A 6 mm motor can, 15 mm long, lies in a shallow plastic V on the deck of a toy car with its axis 3.1 mm above the deck, and this clamp must keep it there through a child's handling so that its gear stays in mesh. Measured back from the can's front face, the V runs from 2.75 to 8.75 mm and is 4.8 mm wide, and two M2 screws with 3.5 mm heads stand at 3.5 mm, 5 mm to each side of the axis. A solar panel begins 8.1 mm to one side of the axis; pupils fit the clamp without adjusting anything, and 100,000 a year are wanted.

Plastic would relax under steady load, so the clamp is a strap of 0.3 mm DC01 steel, stamped, formed and nickel-plated. Its saddle is 5.9 mm across for the 6 mm can. It slides on over the can's front end, springing open by 0.1 mm, and when the feet seat on the deck it presses the can 0.05 mm into the V. It must not be pushed on from above: the legs close to 5.2 mm under the can, and steel this soft would stay bent open. The pupil tightens until the feet are down, and there is nothing to judge.

Straight legs would stand 3.25 mm from the axis, exactly where the screw heads begin. I lean them in by 8° under the can, which clears the heads by about 0.3 mm and still passes outside the V.

The band is 7 mm wide and covers the V's whole length, so the can is pressed where it is supported. The feet span 15 mm, short of the panel. Each has two 2.2 mm holes placed symmetrically, so the clamp fits either way round, though only one hole per foot is used.

The model, in CadQuery:

```python
"""Motor clamp. A saddle over the motor, with two holes in each foot; the motor lies along x.

The origin is on the deck under the can's axis, 5.75 mm back from the can's front face.
"""

from math import cos, radians, sin, tan
import cadquery as cq

MOTOR_D = 6
SCREW_PITCH = 10
SCREW_CLEARANCE_D = 2.2
CRADLE_LIFT = 0.1  # the can lies on the V's flanks alone, this far over the deck
MOTOR_H = MOTOR_D / 2 + CRADLE_LIFT
CLAMP_T, BAND_W, CLAMP_BEND_R = 0.3, 7, 0.15
FOOT_W, CLAMP_SPAN, FOOT_R, EAR_H, EAR_R = 9.5, 15, 1, 0.9, 0.4
CLAMP_HOLE_PITCH = 4.5
NIP = 0.05  # the saddle springs onto the can by this much a side, and presses it into the V by as much once the feet seat on the deck
SADDLE_D = MOTOR_D - 2 * NIP
CLAMP_LEAN = 8  # the legs lean in under the can, clear of the screws' heads

inner, outer, lean = SADDLE_D / 2, SADDLE_D / 2 + CLAMP_T, radians(CLAMP_LEAN)


def leg_y(r, z):
    return r / cos(lean) - (MOTOR_H - z) * tan(lean)


def shoulder(r):
    return r * cos(lean), MOTOR_H - r * sin(lean)


(yi, zi), (yo, zo) = shoulder(inner), shoulder(outer)

clamp = (
    cq.Workplane("YZ")
    .moveTo(-CLAMP_SPAN / 2, 0)
    .lineTo(-leg_y(inner, 0), 0)
    .lineTo(-yi, zi)
    .threePointArc((0, MOTOR_H + inner), (yi, zi))
    .lineTo(leg_y(inner, 0), 0)
    .lineTo(CLAMP_SPAN / 2, 0)
    .lineTo(CLAMP_SPAN / 2, CLAMP_T)
    .lineTo(leg_y(outer, CLAMP_T), CLAMP_T)
    .lineTo(yo, zo)
    .threePointArc((0, MOTOR_H + outer), (-yo, zo))
    .lineTo(-leg_y(outer, CLAMP_T), CLAMP_T)
    .lineTo(-CLAMP_SPAN / 2, CLAMP_T)
    .close()
    .extrude(FOOT_W / 2, both=True)
)
for r, z, radius in ((outer, CLAMP_T, CLAMP_BEND_R), (inner, 0, CLAMP_BEND_R + CLAMP_T)):
    clamp = (
        clamp.edges("|X")
        .filter(lambda e: abs(abs(e.Center().y) - leg_y(r, z)) + abs(e.Center().z - z) < 1e-5)
        .fillet(radius)
    )

# the band is narrower than the feet, which end in small ears
side = (
    cq.Workplane("XZ")
    .polyline([
        (-FOOT_W / 2, 0), (FOOT_W / 2, 0), (FOOT_W / 2, EAR_H), (BAND_W / 2, EAR_H),
        (BAND_W / 2, 2 * MOTOR_D), (-BAND_W / 2, 2 * MOTOR_D), (-BAND_W / 2, EAR_H), (-FOOT_W / 2, EAR_H),
    ])
    .close()
    .extrude(CLAMP_SPAN, both=True)
    .edges("|Y")
    .filter(lambda e: abs(e.Center().z - EAR_H) < 1e-5)
    .fillet(EAR_R)
)

holes = (
    cq.Workplane("XY")
    .rarray(CLAMP_HOLE_PITCH, SCREW_PITCH, 2, 2)
    .circle(SCREW_CLEARANCE_D / 2)
    .extrude(CLAMP_T)
)

result = clamp.intersect(side).edges("|Z and (<Y or >Y)").fillet(FOOT_R).cut(holes)
```
